A dry electronics tube in a flooded hull is opened for service at its aft end. This cap closes it against 2.0 MPa (200 m of sea water), brings the leads through and carries the electronics tray.

Datum: the tube's end face and axis.

- Tube: bore 190 mm for the first 11.5 mm, then a sealing bore of 188 from 14 to 27 deep.
- A collar on the tube, 206 mm across and 8 thick, rests on a frame with six M6 threads on a 214 mm circle, the first 30° from its lowest point.
- Connectors on a 124 mm circle: seven M12 x 1, one M18 x 1.5.
- Tray: three M5 screws, 24 mm apart, 3 above the axis, level with the end face.
- Outside: a zinc anode on an M6 screw, 22 below the axis. Inside: an M4 earth screw.
- It must come off after months in the sea without prying.
- Up to 250 mm across; 15 a year.

The sea presses the cap on with 2.0 × π/4 × 188² = 56 kN, so the screws only hold it in air. The flat plate decides the thickness. At 15 mm a plain disc sees 1.24 × 2.0 × (98/15)² = 106 MPa in the middle. That may double at a hole's edge and stays below 275, the yield of 6061-T6.

The flange is 228 mm across and reaches past the collar to the frame's screws, which clamp the collar too. The spigot reaches 26 mm into the tube. Its groove leaves 3 mm for a 4 mm O-ring, which is squeezed by a quarter. Inside, a 154 mm recess makes room for the tray's end.

Three M5 threads lie over the collar. Screws driven in there push the cap off.

It is turned from bar, drilled in a jig and hard anodised. The threads and seats for anode and earth are masked and stay bare, since the oxide insulates and would leave both without contact. Blind threads for tray, anode and earth leave the plate unpierced.

The part in FreeCAD (millimetres):

```python
"""Aft cap. z = 0 is the tube's end face; z points out of the tube, and x down."""

import math
import FreeCAD as App
import Part
from FreeCAD import Vector

CAP_ANODE = 22
SEAL_PLAY = 0.1
GROOVE_DEPTH = 0.75
GROOVE_WIDTH = 1.35
TUBE_SEAL_D = 188
CAP_THICK = 15
CAP_SPIGOT = 26
CAP_RECESS_D = 154
CAP_FLANGE_D = 228
CAP_BOLT_R = 107
CAP_GROOVE = 17
TUBE_CORD = 4
TUBE_RELIEF_D, TUBE_RELIEF = 190, 11.5  # the tube's wider mouth, which the O-ring passes unsqueezed: diameter, depth
CAP_JACK_R = 99.5
PORT_R, PORT_THREAD, PORT_PITCH, PORTS = 62, 12, 1, 8
PORT_USE = ("vent", "starboard array", "probe", "tow", "B", "A", "port array", "spare")  # going round the cap from the keel
TRAY_THICK = 5
TRAY_DROP = -14
TRAY_SCREWS, TRAY_SCREW_HEIGHT = (-24, 0, 24), 12
CAP_EARTH = (-36, 86)
HYBRID_THREAD = 18
HYBRID_PITCH = 1.5
PITCH = {3: 0.5, 4: 0.7, 5: 0.8, 6: 1, 8: 1.25, 10: 1.5, 12: 1.75, 14: 2, 16: 2}
CLEARANCE = {3: 3.4, 4: 4.5, 5: 5.5, 6: 6.6, 8: 9, 10: 11, 16: 17.5}
DOWN = Vector(0, 0, -1)
UP = Vector(0, 0, 1)


def circle_of(r, count, z=0, start=0):
    angles = [math.radians(start + k * 360 / count) for k in range(count)]
    return [Vector(r * math.cos(a), r * math.sin(a), z) for a in angles]


def drilled(places, d, depth, way=DOWN):
    return [Part.makeCylinder(d / 2, depth, p, way) for p in places]


def tapped(places, size, depth, pitch=None, way=DOWN):
    pitch = pitch or PITCH[size]
    return drilled(places, size, depth, way) + drilled(places, size - pitch, depth + 2 * pitch, way)


def turn(points):
    """Revolves a half section (radius, z) about z."""
    corners = [Vector(r, 0, z) for r, z in points]
    face = Part.Face(Part.makePolygon(corners + corners[:1]))
    return face.revolve(Vector(0, 0, 0), Vector(0, 0, 1), 360)


CAP_BOLTS = circle_of(CAP_BOLT_R, 6, CAP_THICK, start=30)


def spigot(d, root, end, cord, groove):
    """Half section of a sealed spigot, from its shoulder to its end."""
    r, way, floor, half = d / 2 - SEAL_PLAY / 2, math.copysign(1, end - root), d / 2 - GROOVE_DEPTH * cord, GROOVE_WIDTH * cord / 2
    return [(r, root), (r, groove - way * half), (floor, groove - way * half), (floor, groove + way * half), (r, groove + way * half), (r, end - way * 0.8), (r - 0.8, end)]


def cap_section(d):
    rim = [(0, CAP_THICK), (d / 2 - 1, CAP_THICK), (d / 2, CAP_THICK - 1), (d / 2, 0)]
    pilot = [((TUBE_RELIEF_D - SEAL_PLAY) / 2, z) for z in (0, -TUBE_RELIEF)]
    return rim + pilot + spigot(TUBE_SEAL_D, -TUBE_RELIEF - 1, -CAP_SPIGOT, TUBE_CORD, -CAP_GROOVE) + [(CAP_RECESS_D / 2, -CAP_SPIGOT), (CAP_RECESS_D / 2, 0), (0, 0)]


CAP_PORTS = dict(zip(PORT_USE, circle_of(PORT_R, PORTS, CAP_THICK, 180 / PORTS)))
TRAY_SEATS = [Vector(-TRAY_DROP - TRAY_SCREW_HEIGHT - TRAY_THICK, y, 0) for y in TRAY_SCREWS]
CAP_ANODE_SEAT = Vector(CAP_ANODE, 0, CAP_THICK)
CAP_INNER_LUG = Vector(CAP_EARTH[0], 0, 0)

ports = [CAP_PORTS[use] for use in PORT_USE if use != "tow"]
holes = (
    tapped(ports, PORT_THREAD, CAP_THICK, PORT_PITCH)
    + tapped([CAP_ANODE_SEAT], 6, 9)
    + tapped([CAP_INNER_LUG], 4, 7, way=UP)
    + tapped([CAP_PORTS["tow"]], HYBRID_THREAD, CAP_THICK, HYBRID_PITCH)
    + drilled(CAP_BOLTS, CLEARANCE[6], CAP_THICK)
    + tapped(TRAY_SEATS, 5, 8.5, way=UP)
    + tapped(circle_of(CAP_JACK_R, 3, CAP_THICK), 5, CAP_THICK)  # M5 screws driven in here push it off the collar
)

piece = turn(cap_section(CAP_FLANGE_D))
for hole in holes:
    piece = piece.cut(hole)

result = piece
Part.show(result)
```
